This ring closes the top of a drifting float's hull and carries four hinged solar arms. Datum: centre of its top face; sizes in mm.

- Tube below: 114.3 outside, bore 111.6, end 24 down; O-ring 106 × 3.
- Hinge axes 66 out, 17 down, every 90°. Knuckles 33.4 wide turn on pins in flanged bushes, 7 outside and 8 long, flange 1.
- Each arm's buffer presses inwards at radius 76, 5 down, with up to 850 N; its hinge pin pulls outwards as hard.
- Lid 152 across, with a 106 × 3 face seal; its centring pilots, 103.6 across, reach 2.5 down into the ring. At each hinge: M4 screws at (59, ±22), M4 band pins at (65, ±12).
- Midway between hinges: M10 × 1 cable sockets 65.5 out, seated 24 down, their wires led inside.
- Tray face 39 down: M4 tie rods at (±43, 0), M3 screws at (±43, −9) and (±33, 29).
- Salt water, 0.5 bar; 1,500 yearly.

At 1,500 a year I avoid a casting die. The ring is turned from heavy 6061-T6 tube, milled from below and cross drilled in a jig, then anodised and painted.

Milling leaves only what works. Lugs 8 thick stand 18 to 26 from each hinge's middle. The rim between them stays 9 deep as the arm's stop and holds the band pins' threads. Round bosses 17 wide take the sockets, and elsewhere the flange is 3 thick. At the thinnest, where the bush's bore is countersunk, 1.6 mm of metal lies outside it. A lug's 425 N would shear two such planes, 8 long, at 17 MPa.

The wires need a way in that does not cross the lid's seal. A 7 mm drilling at 20° runs from each boss to the bore, below the seal's groove.

A ledge 6 thick at the bottom holds tray and tie rods. Countersinks under it guide the rods in. A relief of 107 in the bore takes out weight.

CAD program (CadQuery, mm):

```python
"""Hub ring."""

from math import atan2, cos, degrees, hypot, radians, sin, tan
import cadquery as cq

QUARTERS = (0, 90, 180, 270)
SIDES = (1, -1)
M3_CLEAR = 3.4
M4_CLEAR = 4.5
LEAD_IN = 0.5
TUBE_D = 114.3
TUBE_L = 340
LAND_D = 111.6
SEAL_RAMP = 2
SEAL_RAMP_ANGLE = 20
SPIGOT_D, SPIGOT_L = LAND_D - 0.15, 15
GROOVE_W, GROOVE_DEPTH, GROOVE_AT = 4, 2.25, 5
GROOVE_ROOT_D = LAND_D - 2 * GROOVE_DEPTH
RAMP_RISE = SEAL_RAMP * tan(radians(SEAL_RAMP_ANGLE))
CAP_FLANGE = 4
ROD_X = 43
ROD_SINK_D = 8
DRILL_PAST_TAP = 2.5
HUB_D, HUB_FLANGE = 152, 3
HUB_H, LUG_CHAMFER, LUG_CHAMFER_ARC = 24, 4, 56
HUB_MOUTH_D, HUB_MOUTH_L, HUB_BORE_D, LEDGE_D, LEDGE_T = 104, 3.5, 100, 76, 6
RELIEF_D, RELIEF_FROM, RELIEF_TO = 107, 13, 25  # lightens the wall
LID_GROOVE_D = GROOVE_ROOT_D + 0.1
LUG_IN, LUG_OUT, KNUCKLE_BAY_R = 18, 26, 4.5
STOP_DEPTH, STOP_CHAMFER_ARC, STOP_RUN_OUT_R = 9, 21, 5.8
BOSS_AT, BOSS_D, BOSS_BLEND = 65.5, 17, 8
ENTRY_D, ENTRY_THREAD_L, ENTRY_BORE_D, ENTRY_DEPTH, ENTRY_SINK_D = 10, 10, 9, 15, 10.5
PASSAGE_D, PASSAGE_SLOPE = 7, 20
FUNNEL_L = (HUB_MOUTH_D - HUB_BORE_D) / 2 / tan(radians(PASSAGE_SLOPE))
PASSAGE_R, PASSAGE_Z = (HUB_MOUTH_D + HUB_BORE_D) / 4, -HUB_MOUTH_L - FUNNEL_L / 2
PASSAGE_L = (BOSS_AT - PASSAGE_R) / cos(radians(PASSAGE_SLOPE))
HINGE_X = 66
HINGE_DROP = 17
LUG_BORE = 7
ANCHOR_X, BAND_Y = 65, 12
LID_SCREW_X, LID_SCREW_Y, LID_TAP_L = 59, 22, 10.5
RUN_OUT_L = 1  # left clear of thread under the shoulders of lid screws and anchor pins
Z_HUB = CAP_FLANGE + TUBE_L + HUB_H
Z_TRAY = Z_HUB - HUB_H - SPIGOT_L
Z_LEDGE = Z_TRAY + LEDGE_T
TRAY_SCREWS = [(s * x, y) for x, y in ((43, -9), (33, 29)) for s in SIDES]


def polar(r, angle):
    return r * cos(radians(angle)), r * sin(radians(angle))


def quartered(x, y):
    """The eight places that (x, y) and (x, -y) take at the four hinges."""
    return [polar(hypot(x, y), a + s * degrees(atan2(y, x))) for a in QUARTERS for s in SIDES]


def spigot_outline(shoulder, way):
    """Half outline of a sealing spigot, from its shoulder to its end."""
    r, root = SPIGOT_D / 2, GROOVE_ROOT_D / 2
    steps = [(r, 0), (r, GROOVE_AT), (root, GROOVE_AT), (root, GROOVE_AT + GROOVE_W), (r, GROOVE_AT + GROOVE_W), (r, SPIGOT_L - SEAL_RAMP), (r - RAMP_RISE, SPIGOT_L)]
    return [(x, shoulder + way * z) for x, z in steps]


def half_section(points):
    """The outline that a turned piece is revolved from."""
    return cq.Workplane("XZ").polyline(points).close()


def drilled(d, depth, thread=0, thread_l=0, angle=140):
    """A blind hole from z = 0 downward, with the drill's point and its thread at the major diameter."""
    mouth = [(thread / 2, 0), (thread / 2, -thread_l), (d / 2, -thread_l)] if thread else [(d / 2, 0)]
    return half_section([(0, 0), *mouth, (d / 2, -depth), (0, -depth - d / 2 / tan(radians(angle / 2)))]).revolve(360).val()


HUB_OUTSIDE = [(HUB_D / 2 - LEAD_IN, 0), (HUB_D / 2, -LEAD_IN), (HUB_D / 2, -HUB_H), *spigot_outline(-HUB_H, -1)]
HUB_MOUTH = [(HUB_MOUTH_D / 2 + LEAD_IN, 0), (HUB_MOUTH_D / 2, -LEAD_IN), (HUB_MOUTH_D / 2, -HUB_MOUTH_L), (HUB_BORE_D / 2, -HUB_MOUTH_L - FUNNEL_L)]
HUB_RELIEF = [(HUB_BORE_D / 2, -RELIEF_FROM), (RELIEF_D / 2, -RELIEF_FROM), (RELIEF_D / 2, -RELIEF_TO), (HUB_BORE_D / 2, -RELIEF_TO)]
HUB_INSIDE = [*HUB_MOUTH, *HUB_RELIEF, (HUB_BORE_D / 2, Z_LEDGE - Z_HUB), (LEDGE_D / 2, Z_LEDGE - Z_HUB), (LEDGE_D / 2, Z_TRAY - Z_HUB)]
STOP_CHAMFER_R = HUB_D / 2 - LEAD_IN + STOP_RUN_OUT_R
BAY_REACH = HUB_D / 2 + 10


def boss_bay():
    """What is cut away between two hinges, round the boss of a cable entry."""
    middle = (BAY_REACH + LUG_OUT) / 2
    return (
        cq.Sketch()
        .push([(middle, middle)])
        .rect(BAY_REACH - LUG_OUT, BAY_REACH - LUG_OUT)
        .reset()
        .slot(2 * BOSS_AT, BOSS_D, 45, mode="s")
        .reset()
        .vertices("<(1,1,0)")
        .fillet(BOSS_BLEND)
        .reset()
    )


def knuckle_bay():
    """What is cut away between the two lugs of a hinge."""
    return (
        cq.Sketch()
        .push([(BAY_REACH / 2, 0)])
        .rect(BAY_REACH, 2 * LUG_IN)
        .reset()
        .circle(TUBE_D / 2, mode="s")
        .reset()
        .vertices("<X")
        .fillet(KNUCKLE_BAY_R)
        .reset()
    )


def cut_quarters(body, tool, start=0):
    """Cut the tool from the body at each of the four quarters."""
    for a in QUARTERS:
        body = body.cut(tool.rotate((0, 0, 0), (0, 0, 1), a + start))
    return body


TOP = cq.Workplane("XY")
hub = half_section([*HUB_OUTSIDE, *reversed(HUB_INSIDE)]).revolve(360)

# Lugs, cable bosses and the pads that stop the arms level stay standing under the flange.
for bay, floor in ((boss_bay(), HUB_FLANGE), (knuckle_bay(), STOP_DEPTH)):
    hub = cut_quarters(hub, cq.Workplane("XY", origin=(0, 0, -floor)).placeSketch(bay).extrude(-HUB_H))

# Only the lugs are chamfered, for the leaves to swing past; the bosses keep their whole seal faces.
corner = half_section([(HUB_D / 2 - LUG_CHAMFER, -HUB_H), (HUB_D / 2 + 1, -HUB_H), (HUB_D / 2 + 1, LUG_CHAMFER + 1 - HUB_H)])
hub = cut_quarters(hub, corner.revolve(LUG_CHAMFER_ARC), -LUG_CHAMFER_ARC / 2)

# The lower edge of each stop pad is chamfered where the buffer meets it, and runs out before the lugs.
edge = half_section([(HUB_D / 2 - LEAD_IN, -STOP_DEPTH), (STOP_CHAMFER_R, -STOP_DEPTH), (STOP_CHAMFER_R, STOP_RUN_OUT_R - STOP_DEPTH)])
hub = cut_quarters(hub, edge.revolve(STOP_CHAMFER_ARC), -STOP_CHAMFER_ARC / 2)
run_out = cq.Solid.makeCone(STOP_RUN_OUT_R, 1, STOP_RUN_OUT_R - 1)
hub = (
    hub.copyWorkplane(cq.Workplane("XY", origin=(0, 0, -STOP_DEPTH)))
    .pushPoints(quartered(*polar(STOP_CHAMFER_R, STOP_CHAMFER_ARC / 2)))
    .cutEach(lambda loc: run_out.moved(loc), True)
)

hub = hub.cut(cq.Workplane("XY").circle(LID_GROOVE_D / 2 + GROOVE_W).circle(LID_GROOVE_D / 2).extrude(-GROOVE_DEPTH))

lid_screws, anchors = quartered(LID_SCREW_X, LID_SCREW_Y), quartered(ANCHOR_X, BAND_Y)
lid_tap = drilled(3.3, LID_TAP_L + DRILL_PAST_TAP, 4, LID_TAP_L)
run_out_bore = drilled(M4_CLEAR, RUN_OUT_L)
hub = hub.copyWorkplane(TOP).pushPoints(lid_screws).cutEach(lambda loc: lid_tap.moved(loc), True)
hub = hub.copyWorkplane(TOP).pushPoints(anchors).hole(4)
hub = hub.copyWorkplane(TOP).pushPoints(lid_screws + anchors).cutEach(lambda loc: run_out_bore.moved(loc), True)

tray_face = cq.Workplane(cq.Plane((0, 0, Z_TRAY - Z_HUB), (1, 0, 0), (0, 0, -1)))
hub = hub.copyWorkplane(tray_face).pushPoints([(s * ROD_X, 0) for s in SIDES]).cskHole(M4_CLEAR, ROD_SINK_D, 90, LEDGE_T + 1)
hub = hub.copyWorkplane(TOP).pushPoints(TRAY_SCREWS).hole(M3_CLEAR)

for a in QUARTERS:
    lug_face = cq.Workplane(cq.Plane((*polar(LUG_OUT, a), -HINGE_DROP), (*polar(1, a + 90), 0), (*polar(1, a), 0)))
    hub = hub.copyWorkplane(lug_face).pushPoints([(s * HINGE_X, 0) for s in SIDES]).cskHole(LUG_BORE, LUG_BORE + 0.6, 90, LUG_OUT)

# The wires of each panel's socket come up through a boss, where the drill's point turns them into a slanted drilling under the lid's seal.
boss_face = cq.Workplane(cq.Plane((0, 0, -HUB_H), (1, 0, 0), (0, 0, -1)))
entries = [polar(BOSS_AT, a + 45) for a in QUARTERS]
entry = drilled(ENTRY_BORE_D, ENTRY_DEPTH, ENTRY_D, ENTRY_THREAD_L)
hub = hub.copyWorkplane(boss_face).pushPoints(entries).cutEach(lambda loc: entry.moved(loc), True)
hub = hub.copyWorkplane(boss_face).pushPoints(entries).cskHole(ENTRY_BORE_D, ENTRY_SINK_D, 90, ENTRY_THREAD_L)
passage = (
    cq.Workplane("XY")
    .circle(PASSAGE_D / 2)
    .extrude(PASSAGE_L, both=True)
    .rotate((0, 0, 0), (0, 1, 0), PASSAGE_SLOPE - 90)
    .translate((PASSAGE_R, 0, PASSAGE_Z))
)
hub = cut_quarters(hub, passage, 45)

result = hub
```
